A guitar tuner's gear chamber is open at the back after assembly. Close it for good, so that grease stays in and dust and sweat stay out.

Datum: the chamber's mouth, on its axis. The bore is 10.6 mm, in cast zinc, with a flat rim around it out to 12.2 mm diameter. Inside, a screw head 5 mm across turns on the axis, and its top lies 1.3 mm below the mouth. The gear wheel, 10 mm across, turns 3.4 mm below the mouth. Neither may be touched.

Nothing loads the cap except handling. It is the most visible face of the tuner and should match the other black metalwork. We need 9,000 a year.

A press fit closes the chamber without screws or glue. The spigot is 10.65 mm across, 0.05 mm over the bore, and a small chamfer at its end starts it straight.

The spigot is 1.8 mm long, which would run into the screw head at 1.3 mm. Its middle is therefore hollowed to 6 mm diameter, with the floor 1.1 mm below the mouth. That leaves 0.2 mm over the head and 0.5 mm around it. The wheel is 1.6 mm away.

Outside, a flange covers the flat rim to its full 12.2 mm and stops the cap at depth. Its edge is 0.4 mm high, and a shallow dome rises to 1.5 mm. The cap is turned from brass bar, which machines cleanly and takes black nickel plating.

The part in CadQuery (millimetres):

```python
"""Tuner cap."""

import math

import cadquery as cq

CHAMBER_D = 10.6
CAP_D, CAP_H, CAP_RIM, CAP_L, CAP_ROOM = 12.2, 1.5, 0.4, 1.8, 0.7

r = CHAMBER_D / 2 + 0.025  # press fit

# dome radius from its rise over the rim
rise = CAP_H - CAP_RIM
dome_r = ((CAP_D / 2) ** 2 + rise**2) / (2 * rise)
dome_mid = (CAP_D / 4, CAP_H - dome_r + math.sqrt(dome_r**2 - (CAP_D / 4) ** 2))

cap = (
    cq.Workplane("XZ")
    .moveTo(0, CAP_ROOM - CAP_L)
    .lineTo(3, CAP_ROOM - CAP_L)
    .lineTo(3, -CAP_L)
    .lineTo(r - 0.2, -CAP_L)
    .lineTo(r, 0.4 - CAP_L)
    .lineTo(r, 0)
    .lineTo(CAP_D / 2, 0)
    .lineTo(CAP_D / 2, CAP_RIM)
    .threePointArc(dome_mid, (0, CAP_H))
    .close()
    .revolve(360, (0, 0, 0), (0, 1, 0))
)

result = cap
```
